Fingers must be kept out of the mesh between a robot's steering pinion and its gear. A ring already guards the gear but is open at the pinion; this part closes that place from below.

Depths are below the plate that it hangs from; distances are from the pinion's axis, mm.

- Pinion: tip radius 25, down to 21 deep; the 33 mm washer under it ends 25 deep, its screw's head 31.
- Gear: axis 122.5 away, tip radius 102.5, 8 to 22 deep. A disc of radius 104 covers its underside, down to 24 deep.
- A fork turns with the gear; its corners sweep a radius of 105.3 about the gear's axis.
- The ring's ends stand 18 toward the gear and 35 to each side, and reach 32 deep.
- No opening over 12 mm.
- Splashes of dirty water; no load but a knock.
- 300 a year.

An open box does this: a floor, three full walls up to the plate, and a low wall on the gear's side. That low wall has to pass under the pinion and its washer. Its top lies 27 mm deep, 2 mm below the washer, and its face stands 3 mm outside the fork's sweep.

The full walls are 41 mm high and run 7 to 8 mm clear of the teeth. The floor lies 8 mm below the screw's head. Side walls no longer than their bends would leave a slot of about 10 mm to the ring's ends. That is inside the limit, but it isn't safe: a thin finger passes, and the teeth mesh little more than 20 mm behind it, where ISO 13857 asks for at least 80 mm. So both side walls reach 5 mm further toward the gear, above their bends; that leaves a slot of about 5 mm, for which 10 mm is enough. From below, the gap between the disc's edge and the low wall alone would also widen to over 8 mm at that wall's ends, again with the mesh less than 20 mm away. So a 2 mm strip is welded, from below, along the low wall's outer face, flush with its top: it reaches 32 mm to each side, and its edge is cut to a radius of 106.5 mm about the gear's axis. That leaves a gap of just under 4 mm, for which 2 mm is enough, and the disc still passes when the fork is put in from below. The strip's edge stays 1.2 mm outside the fork's sweep.

I cut the box and its strip from 2 mm S235 and bend the box's four sides at an inside radius of 2 mm. That is stiff enough for a guard, needs no tool of its own, and welds to the plate before both are powder coated.

CAD program (build123d, mm):

```python
"""Pinion guard."""

import math
from build123d import *

Z = Vector(0, 0, 1)
sin, cos, tan = (lambda a, f=f: f(math.radians(a)) for f in (math.sin, math.cos, math.tan))
FLOOR_Z = 305
FLOOR_T = 5
UNDER = FLOOR_Z - FLOOR_T
FLOOR = Pos(0, 0, FLOOR_Z)
DOUBLER_T = 10
STEER = Pos(0, -410, 0)
HOUSING = STEER * FLOOR
MODULE = 2.5
GEAR_TEETH = 80
PINION_TEETH = 18
SHIELD_T = 2
SERVO = HOUSING * Pos(MODULE * (GEAR_TEETH + PINION_TEETH) / 2, 0, 0)
HERE = Location()


def outline(*corners):
    """A polygon; a corner's third number is its radius."""
    with BuildSketch() as sketch:
        Polygon(*(corner[:2] for corner in corners), align=None)
        for x, y, *radius in corners:
            if radius and radius[0]:
                fillet(sketch.vertices().sort_by_distance((x, y, 0))[0], radius[0])
    return sketch.sketch


def mirrored(*corners):
    """The corners of an outline's right half, from the bottom up, and those of its left half."""
    return [*corners, *((-x, *rest) for x, *rest in reversed(corners) if x)]


def rectangle(width, height, radius=0):
    return outline(*mirrored((width / 2, -height / 2, radius), (width / 2, height / 2, radius)))


def prism(sketch, z0, z1, frame=HERE, mode=Mode.ADD):
    """Extrudes a sketch from z0 to z1 of a frame."""
    add(frame * extrude(Pos(0, 0, z0) * sketch, z1 - z0, dir=Z, mode=Mode.PRIVATE), mode=mode)


def block(x0, x1, y0, y1, z0, z1, radius=0, mode=Mode.ADD):
    prism(rectangle(x1 - x0, y1 - y0, radius), z0, z1, Pos((x0 + x1) / 2, (y0 + y1) / 2, 0), mode)


def flange(a, b, angle, leg, t, radius, sheet=HERE):
    """Bends a leg down from the edge a to b of a sheet that lies left of that edge, between z = -t and 0. Gives the leg's end as a sheet."""
    along = (Vector(b) - Vector(a)).normalized()
    frame = sheet * Plane(Vector(a), x_dir=along.cross(Z), z_dir=-along).location
    way, onward, centre = Vector(sin(angle), cos(angle)), Vector(cos(angle), -sin(angle)), Vector(0, -radius - t)
    half = Vector(sin(angle / 2), cos(angle / 2))
    inner, outer = centre + way * radius, centre + way * (radius + t)
    corners = [outer, outer + onward * leg, inner + onward * leg, inner]
    section = Wire([Edge.make_three_point_arc((0, 0), centre + half * (radius + t), outer), *(Edge.make_line(p, q) for p, q in zip(corners, corners[1:])),
                    Edge.make_three_point_arc(inner, centre + half * radius, (0, -t)), Edge.make_line((0, -t), (0, 0))])
    prism(Face(section), -(Vector(b) - Vector(a)).length, 0, frame)
    return frame * Plane(corners[1], x_dir=onward, z_dir=way).location


PINION_GUARD = SERVO * Pos(0, 0, -56)

leg = UNDER - DOUBLER_T - PINION_GUARD.position.Z - 2 * SHIELD_T
with BuildPart() as guard:
    block(-10, 30, -31, 31, -SHIELD_T, 0)
    for a, b, height in (((-8, -31), (28, -31), leg), ((30, -29), (30, 29), leg), ((28, 31), (-8, 31), leg), ((-10, 29), (-10, -29), 10)):
        flange(a, b, 90, height, SHIELD_T, SHIELD_T)
    # Above their bends the side walls reach 5 further toward the gear, to keep fingers out beside the ring's ends
    for y in (-34, 34):
        block(-13, -8, y - 1, y + 1, -leg - 2 * SHIELD_T, -2 * SHIELD_T)
    # A strip, welded along the low wall's outer face, narrows the gap to the gear's disc; its edge is cut round the gear's axis
    block(-22, -14, -32, 32, -14, -12)
    with Locations((-MODULE * (GEAR_TEETH + PINION_TEETH) / 2, 0, -13)):
        Cylinder(106.5, 4, mode=Mode.SUBTRACT)

result = guard.part
```
